This wall stands on the operator's side of a classroom conveyor. Positions are x/z in mm: along the belt, above the table.

- Belt bed, 6 mm: tabs at x 66–78, 172–184, 238–250, z 44.5–50.5; M3 screws 91.5/47.2, 263.5/47.2.
- Drive bearing block, outside: 6 mm axle 16/35.5; screws 31.5/35.5, 21.5/21.5.
- Belt take-up, outside: 6 mm axle sliding x 299.6–307 at z 35.5; screws 279.5/46, 277/21, 292/21.
- Motor driver: screws 217.3/47, 217.3/10.
- Two paddle brackets, adjustable between x 106 and 210: guided at z 33.5, screwed at z 25.5.
- Feet, z 6–9, at x 8–76 and 258–300: slots x 50–64, 266–276; M3 screws from below at x 15, 286.
- Leads: x 188–208, z 9–17.

The belt's top runs at z 51.5. Each axle end pulls 5 N. Used indoors; 50 a year.

Everything here fixes to one flat wall, so it is 3 mm acrylic, laser-cut in one pass with all its holes. It is 301 mm long, and its top at z 52.5 stands 1 mm above the belt to keep cubes on.

At the take-up end a 9 mm slot runs out through the edge, so the 6 mm axle can slide and also leave sideways. The plate carries on to x 309 to back the slider. At the drive end it drops to z 27, and the axle passes 5.5 mm above it.

Two 3.3 mm slots serve both brackets: the upper guides, the lower takes the screws. The strip between them is 4.7 mm high. Bed tabs get slots 0.2 mm larger than themselves. The foot screws run into cross-shaped cuts that hold their nuts, so this plate needs no threads. Between the feet the plate reaches down to z 6 for depth. The window at x 55.5–64, the short slot at x 84–92 and the holes at 91.5/33.5 and 263.5/35 come with the outline that this wall shares with the opposite one; nothing on this wall uses them.

CAD program (CadQuery, mm):

```python
"""Near side plate, drawn lying flat: x along the belt, y up from the table (the brief's z), outer face at z = 3."""

import cadquery as cq

T = 3  # cast acrylic, from sheets gauged to within 0.15
PLAY = 0.2  # tab in slot, and nut in its cut
M3_FREE = 3.3
NUT_FLATS = 5.5
NUT_HIGH = 2.4
NUT_SEAT = 3  # nut_trap's default; this plate's nuts sit FOOT_NUT_SEAT from its edge
BEARING_RELIEF = 9
TILE_T = 6
DECK = TILE_T + T  # top of the feet
WALL_X, WALL_TOP, WALL_TOES, TOE_TOP = (23.5, 286), 52.5, (8, 300), 27
FORK_X, FORK_TOP = 309, 47  # the side plates run on behind the sliders
IDLER_X = 301
AXLE_Z = 35.5
ROLLER_D = 30
BED_T = 6
BED_TOP = AXLE_Z + ROLLER_D / 2
BED_TABS, BED_SCREWS, BED_SCREW_Z = [(66, 78), (172, 184), (238, 250)], (91.5, 263.5), 47.2
FEET = [(8, 76), (258, 300)]
FOOT_TABS = [(50, 64), (266, 276)]
FOOT_SCREWS = (15, 286)
FOOT_NUT_SEAT = 2
WALL_WINDOW, WALL_HOLES, WALL_SLOT = (55.5, 22, 64, 34.5), [(91.5, 33.5), (263.5, 35)], (84, 10, 92, 14)
CABLE_WINDOW = (188, 9, 208, 17)
BLOCK_SCREWS = [(31.5, AXLE_Z), (21.5, 21.5)]
GUIDE_SCREWS = [(279.5, 46), (277, 21), (292, 21)]
RAIL_X, RAIL_Z = (106, 210), (33.5, 25.5)
DRIVER_AT = (235.8, 28.5)
DRIVER_HOLES = 37
DRIVER_SCREWS = [(DRIVER_AT[0] - DRIVER_HOLES / 2, DRIVER_AT[1] + k * DRIVER_HOLES / 2) for k in (1, -1)]


def outline(*corners):
    """A polygon through (x, y) or (x, y, corner radius)."""
    body = cq.Workplane("XY").polyline([c[:2] for c in corners]).close().extrude(T)
    for x, y, *radius in corners:
        if radius:
            body = body.edges("|Z").edges(cq.selectors.NearestToPointSelector((x, y, T / 2))).fillet(radius[0])
    return body


def rect(x0, y0, x1, y1, r=0):
    body = cq.Workplane("XY").center((x0 + x1) / 2, (y0 + y1) / 2).rect(x1 - x0, y1 - y0).extrude(T)
    return body.edges("|Z").fillet(r) if r else body


def bar(x0, x1, y, width):
    """A strip with round ends about (x0, y) and (x1, y)."""
    return cq.Workplane("XY").center((x0 + x1) / 2, y).slot2D(x1 - x0 + width, width).extrude(T)


def mortise(x0, y0, x1, y1):
    """The slot for a tab of these sizes."""
    return rect(x0 - PLAY / 2, y0 - PLAY / 2, x1 + PLAY / 2, y1 + PLAY / 2)


def nut_trap(at, angle, seat=NUT_SEAT):
    """A cross-shaped slot for an M3 screw and its nut, from an edge inward along angle."""
    return (
        rect(-0.5, -M3_FREE / 2, seat + NUT_HIGH + 2.2, M3_FREE / 2)
        .union(rect(seat, -(NUT_FLATS + PLAY) / 2, seat + NUT_HIGH + PLAY, (NUT_FLATS + PLAY) / 2))
        .rotate((0, 0, 0), (0, 0, 1), angle)
        .translate((at[0], at[1], 0))
    )


(left, right), (toe, heel) = WALL_X, WALL_TOES
plate = outline(
    (toe, DECK), (FEET[0][1] + PLAY, DECK), (FEET[0][1] + PLAY, TILE_T), (FEET[1][0] - PLAY, TILE_T), (FEET[1][0] - PLAY, DECK),
    (heel, DECK, 4), (FORK_X, DECK + FORK_X - heel, 4), (FORK_X, FORK_TOP, 3), (right, FORK_TOP, 1.5), (right, WALL_TOP, 2),
    (left, WALL_TOP, 4), (left, TOE_TOP, 2), (toe, TOE_TOP, 3),
)
for x0, x1 in FOOT_TABS:
    plate = plate.union(rect(x0, TILE_T, x1, DECK))
for x in FOOT_SCREWS:
    plate = plate.cut(nut_trap((x, DECK), 90, FOOT_NUT_SEAT))
for x0, x1 in BED_TABS:
    plate = plate.cut(mortise(x0, BED_TOP - BED_T, x1, BED_TOP))
plate = (
    plate.cut(bar(IDLER_X - 2, FORK_X, AXLE_Z, BEARING_RELIEF))
    .cut(rect(*WALL_WINDOW))
    .cut(rect(*WALL_SLOT, 1.5))
    .cut(rect(*CABLE_WINDOW, 2))
)
for z in RAIL_Z:
    plate = plate.cut(bar(*RAIL_X, z, M3_FREE))

screws = [(x, BED_SCREW_Z) for x in BED_SCREWS] + WALL_HOLES + GUIDE_SCREWS + BLOCK_SCREWS + DRIVER_SCREWS
result = plate.cut(cq.Workplane("XY").pushPoints(screws).circle(M3_FREE / 2).extrude(T))
```
